We need the bulkhead behind a computer case's front panels, 3,000 a year. Origin: case's front left lower corner; y back. Its front face is y=13. Shell inner faces: x=1.2, z=1.2, z=318.8; side rails start at x=172.5.

Passing through, centres (x,z):
- drive front 148x42.3 (106,37.65) and covers 101.6x25 (128.2,76.55), (128.2,107.05), all swaying 1 mm
- lock 12 mm (33,152); lamps 6 mm (143,152), (168,152)
- buttons 12 mm (17,40), (17,66); latch 8 mm (68,126)
- USB ports 5.1x28.5 (17,104), M3 screws 21 above and below
- door tongue 34x1 (40,133), entering 5 low
- filter barb 4x6 (181,234)
- intake panel's screw tab 16x1.5 (100,318.05), over the top edge; its 4 mm collar reaches 1.1 lower

Behind, a fan drawer slides sideways, z 171 to 299.4, air centre x=100.

M3 threads: (28,103), (186,103), (65,164), (120,164); sideways at y=7.5: x 3/197, z=165.5, and door pivots x 5.6/194.4, z=11. Driver access: (28,119), (186,119). The door weighs 0.3 kg. The side cover's inner face is x=199. Cover hooks catch behind the right edge at z 40/140/306.5, and need it to end at y=25/25/23.

With this many openings in one plane, a turret-punched sheet suits best: 1 mm DX51D zinc-coated steel, folded and powder coated. Flanges 13 mm deep turn back along floor, roof and left side for spot welds to the shell.

On the right, free-standing returns reach y = 25 beside the door and y = 23 at the top corner. The cover's hooks catch behind their edges.

Openings for the swaying parts are 151 x 44.8 and 104.6 x 27.5 mm, which leaves 1.5 mm at the sides and 1.25 mm above and below. The tongue's slot is 9 mm high, so the door can enter low.

The fan window has two 8 mm lips turned back. The drawer slides between them with 0.4 mm of play.

Lugs fold forward at both sides for the door pivots and the side screws. All threads are extruded collars, 2.1 mm deep, because plain sheet would give M3 only two turns.

The model, in FreeCAD:

```python
"""Front wall."""

import FreeCAD as App
import Part
from FreeCAD import Vector

# directions that face each way
LEFT = Vector(-1, 0, 0)
RIGHT = Vector(1, 0, 0)
FORE = Vector(0, -1, 0)
AFT = Vector(0, 1, 0)
# planes of the folds
XY = App.Rotation()
YZ = App.Rotation(Vector(1, 1, 1), 120)
T, SHELL_T, R = 1, 1.2, 1  # thicknesses, inside radius
BEND = T + R
RELIEF = 2
LAP = 13  # flange for a screw or spot weld
COLLAR_H = 1.1
CLEAR = 3.4
WIDTH = 200
HEIGHT = 320
SIDE = 198
ROOF = HEIGHT - SHELL_T
RAIL_X = 172.5
FRONT, POST_EDGE, POST_LOW, POST_TOP = 13, 25, 21, 158  # front wall; its return flanges
CORNER_Z, CORNER_EDGE = 300, 23
PANEL_X, PANEL_SCREW_Y = WIDTH - SIDE, 7.5
DOOR_Z = (6.5, 134.5)
INTAKE_Z = 174
BAND_SCREW_Z = 165.5
HINGE_Z = 11
PIVOT_L = 3
PLAY = 0.2
DOOR_PLAY = 0.4
LUG_X, LUG_R = PANEL_X + T - DOOR_PLAY + PIVOT_L, 4
STRAP_X = (28, 186)
STRAP_WALL_Z = 103
STRAP_DOOR_Z = 119
STRAP_T = 0.8
LOCK_X = 33
LOCK_Z = 152
LOCK_D = 12
TONGUE_X = (23, 57)
DOOR_DROP = 5
LATCH_X = 68
LATCH_Z = 126
LATCH_D = 8
LAMP_X = (143, 168)
LAMP_D = 6
CONTROL_X = 17
BUTTON_Z = (40, 66)
BUTTON_D = 12
USB_Z = 104
USB_PITCH = 42
INTAKE_TAB_X = (65, 120)
INTAKE_TAB_Z = 164
FAN_X = 100
HOLDER_PLAY = 0.4
FILTER_W = 130
FILTER_H = 124
FILTER_Z = 234
FILTER_RIB = 2
BARB_AT = 18
BARB_L = 4
BARB_W = 6
DUCT_Z = (FILTER_Z - FILTER_H / 2 - T, FILTER_Z + FILTER_H / 2 + FILTER_RIB + HOLDER_PLAY + T)
CAGE_X = 180
BAY_X = CAGE_X - T
ODD_W = 146
ODD_H = 41.3
ODD_Z = 17
DISK_W = 101.6
DISK_H = 26.1
DISK_Z = (63.5, 94, 122.2)
BAY_COVER_H = 25


def seats(way, points):
    """Places of screws and the like: where the head bears, with z toward the head."""
    return [App.Placement(Vector(*p), App.Rotation(Vector(0, 0, 1), way)) for p in points]


INTAKE_LOW = seats(FORE, [(x, FRONT - T, INTAKE_TAB_Z) for x in INTAKE_TAB_X])
BAND_SCREWS = seats(LEFT, [(PANEL_X, PANEL_SCREW_Y, BAND_SCREW_Z)]) + seats(RIGHT, [(SIDE, PANEL_SCREW_Y, BAND_SCREW_Z)])
DOOR_PIVOTS = seats(LEFT, [(LUG_X, PANEL_SCREW_Y, HINGE_Z)]) + seats(RIGHT, [(WIDTH - LUG_X, PANEL_SCREW_Y, HINGE_Z)])
STRAP_STUDS = seats(AFT, [(x, T, STRAP_DOOR_Z) for x in STRAP_X])
STRAP_WALL = seats(FORE, [(x, FRONT - STRAP_T, STRAP_WALL_Z) for x in STRAP_X])
LATCH = seats(FORE, [(LATCH_X, FRONT, LATCH_Z)])
BUTTONS = seats(FORE, [(CONTROL_X, FRONT, z) for z in BUTTON_Z])
USB_SCREWS = seats(FORE, [(CONTROL_X, FRONT, USB_Z + k * USB_PITCH / 2) for k in (-1, 1)])
BAY_Z = [z + DISK_H / 2 for z in DISK_Z[:2]]


def around(middle, size):
    return middle - size / 2, middle + size / 2


def fold(plane, span, *path):
    """Sheet bent at right angles along a path in the plane, the metal on the path's left, over a span of the normal."""
    face = [Vector(*p) for p in path]
    left = [Vector(0, 0, T).cross((b - a).normalize()) for a, b in zip(face, face[1:])]
    back = [p + a + b for p, a, b in zip(face, [Vector(), *left], [*left, Vector()])]
    section = Part.Face(Part.makePolygon([*face, *back[::-1], face[0]]))
    section.translate(Vector(0, 0, span[0]))
    sheet = section.extrude(Vector(0, 0, span[1] - span[0]))
    for p, q, a, b in zip(face[1:], back[1:], left, left[1:]):
        for corner, radius in zip((q, p) if a.cross(b).z > 0 else (p, q), (R, R + T)):
            middle = corner + Vector(0, 0, sum(span) / 2)
            edge = min(sheet.Edges, key=lambda e: e.CenterOfMass.distanceToPoint(middle))
            sheet = sheet.makeFillet(radius, [edge])
    sheet.Placement = App.Placement(Vector(), plane).multiply(sheet.Placement)
    return sheet


def block(x, y, z):
    """A plate or a notch between limits."""
    return Part.makeBox(x[1] - x[0], y[1] - y[0], z[1] - z[0], Vector(x[0], y[0], z[0]))


def pins(places, d=CLEAR, under=0, length=T):
    """Cylinders that go down from so far under the seats."""
    solids = []
    for seat in places:
        pin = Part.makeCylinder(d / 2, length, Vector(0, 0, -under - length))
        pin.Placement = seat
        solids.append(pin)
    return solids


def collars(body, places, under, thread=3):
    """Extruded and tapped holes in the sheet that lies so far under the seats."""
    return body.fuse(pins(places, thread + T, under, T + COLLAR_H)).cut(pins(places, thread, under, T + COLLAR_H))


x0, x1, back = LUG_X + BEND, WIDTH - LUG_X - BEND, FRONT + T
window, low, high = FILTER_W - 8, DUCT_Z[0] - T, DUCT_Z[1] + HOLDER_PLAY + T

wall = block((x0, x1), (FRONT, back), (SHELL_T + BEND, ROOF - BEND))
sheets = [
    # these two part the fan's suction side from the case
    block((SHELL_T + 0.5, x0), (FRONT, back), (INTAKE_Z, ROOF - BEND - 1)),
    block((x1, SIDE), (FRONT, back), (INTAKE_Z, CORNER_Z - RELIEF)),
    fold(YZ, (x0, RAIL_X - 1), (FRONT, LAP), (FRONT, SHELL_T), (FRONT + LAP, SHELL_T)),
]
for span in ((x0, WIDTH / 2 - LAP), (WIDTH / 2 + LAP, RAIL_X - 1)):
    sheets.append(fold(YZ, span, (FRONT + LAP, ROOF), (FRONT, ROOF), (FRONT, CORNER_Z)))
sheets.append(fold(XY, (POST_LOW, POST_TOP), (SHELL_T, FRONT + LAP), (SHELL_T, FRONT), (x0, FRONT)))
for span, edge in (((POST_LOW, POST_TOP), POST_EDGE), ((CORNER_Z, ROOF - BEND), CORNER_EDGE)):
    sheets.append(fold(XY, span, (x1, FRONT), (SIDE, FRONT), (SIDE, edge)))
for x, span, tip in ((LUG_X, around(HINGE_Z, 2 * LUG_R), PANEL_SCREW_Y), (PANEL_X + T, around(BAND_SCREW_Z, 11), 2.5)):  # lugs for the door pivots and the side screws
    sheets.append(fold(XY, span, (WIDTH - x, tip), (WIDTH - x, back), (x, back), (x, tip)))
sheets += pins(DOOR_PIVOTS, 2 * LUG_R)
wall = wall.multiFuse(sheets).removeSplitter()

# the fan holder slides between this window's lips
wall = wall.cut(block(around(FAN_X, window), (FRONT, back), (low - RELIEF, high + RELIEF)))
wall = wall.fuse([
    fold(YZ, around(FAN_X, window - 2 * RELIEF), (back, low - 4), (back, low), (back + 8, low)),
    fold(YZ, around(FAN_X, window - 2 * RELIEF), (back + 8, high), (back, high), (back, high + 4)),
])
# room for the intake panel's collar
wall = wall.cut(block(around(WIDTH / 2, 10), (FRONT, back), (ROOF - BEND - 1, ROOF)))

# openings behind the front panels
openings = [
    block(around(x, width), (FRONT, back), around(z, height))
    for x, z, width, height in (
        (FAN_X + FILTER_W / 2 + BARB_AT - BARB_L / 2, FILTER_Z, BARB_L + 2 * HOLDER_PLAY, BARB_W + 2),
        (BAY_X - ODD_W / 2, ODD_Z + ODD_H / 2, ODD_W + 5, ODD_H + 3.5),
        *[(BAY_X - DISK_W / 2, z, DISK_W + 3, BAY_COVER_H + 2.5) for z in BAY_Z],
        (sum(TONGUE_X) / 2, DOOR_Z[1] - T - DOOR_DROP / 2, TONGUE_X[1] - TONGUE_X[0] + 2, DOOR_DROP + 4),
        (CONTROL_X, USB_Z, 8, 32),
    )
]
openings += pins(seats(FORE, [(LOCK_X, FRONT, LOCK_Z)]), LOCK_D + 2)
openings += pins(seats(FORE, [(x, FRONT, LOCK_Z) for x in LAMP_X]), LAMP_D + 2)
openings += pins(BUTTONS, BUTTON_D + PLAY)
openings += pins(LATCH, LATCH_D + PLAY)
openings += pins(USB_SCREWS)
openings += pins(STRAP_STUDS, 7, -FRONT)  # driver access to two screws on the door
wall = wall.cut(openings)
wall = collars(wall, STRAP_WALL, STRAP_T)
wall = collars(wall, BAND_SCREWS + INTAKE_LOW, T)
wall = collars(wall, DOOR_PIVOTS, 0)

result = wall.removeSplitter()
Part.show(result)
```
